The lifting frame of a warehouse robot moves 60 mm up and down and is guided by two posts that hang from it, 372 mm apart. Measured down from the frame's underside with the lift lowered, the post starts in a 20 mm seat 6 mm deep in the frame. It then runs through two lined bushes of 20 mm bore, each 21.5 mm long, at the two ends of a fixed block, from 6 to 77 mm. Rubber rings 6 mm thick go round the post above and below the block and cushion both ends of the travel; the lower one needs a 32 mm washer under it. The floor plate is 181 mm down. Side load reaches 1.4 kN at the frame, also when raised. The post must not jam if the two are slightly out of parallel. Needed: 600 a year.

The length follows from the stack: 6 in the seat, 6 for the upper ring, 71 through the bushes, 60 of travel and 6 for the lower ring, 149 mm in all.

Raised, the side load acts about 77 mm above the middle of the upper bush. That is 108 N m on 776 mm³, or about 140 MPa, so a solid 20 mm post is enough. I use hardened shaft steel, turned and ground to 19.92. The 0.08 of play lets two posts run that are not quite parallel.

An M10 thread 18 deep in the top pulls the post into its seat, and an M8 thread 16 deep in the bottom holds the stop washer. Both lie away from the highest bending. The lower end has a 1 mm chamfer, to enter the bushes when the frame is let down over the block.

CAD program (build123d, mm):

```python
"""Guide post. Its lower end is z = 0; the frame's underside lies at z = 143."""

from build123d import *

PIN_D = 20
LEAD = 0.5
POST_L = 149
POST_THREADS = ((10, 18), (8, 16))
POST_RUN = 0.08
PITCH = {3: 0.5, 4: 0.7, 5: 0.8, 6: 1, 8: 1.25, 10: 1.5}


def turned(points):
    """A solid of revolution about z from (diameter, z) points."""
    with BuildPart() as solid:
        with BuildSketch(Plane.XZ):
            Polygon(*[(d / 2, z) for d, z in points], align=None)
        revolve(axis=Axis.Z)
    return solid.part


def tapped(d, depth):
    """A blind tapped hole down from z = 0, with the tap drill's hole three pitches deeper."""
    core, deep = round(d - PITCH[d], 1), depth + 3 * PITCH[d]
    return turned([(0, 0), (0, -deep - 0.3 * core), (core, -deep), (core, -depth), (d, -depth), (d, 0)])


d = PIN_D - POST_RUN
with BuildPart() as post:
    add(turned([(0, 0), (d - 2, 0), (d, 1), (d, POST_L - LEAD), (d - 2 * LEAD, POST_L), (0, POST_L)]))
    with Locations((0, 0, POST_L)):
        add(tapped(*POST_THREADS[0]), mode=Mode.SUBTRACT)
    with Locations(Rot(180, 0, 0)):
        add(tapped(*POST_THREADS[1]), mode=Mode.SUBTRACT)

result = post.part
```
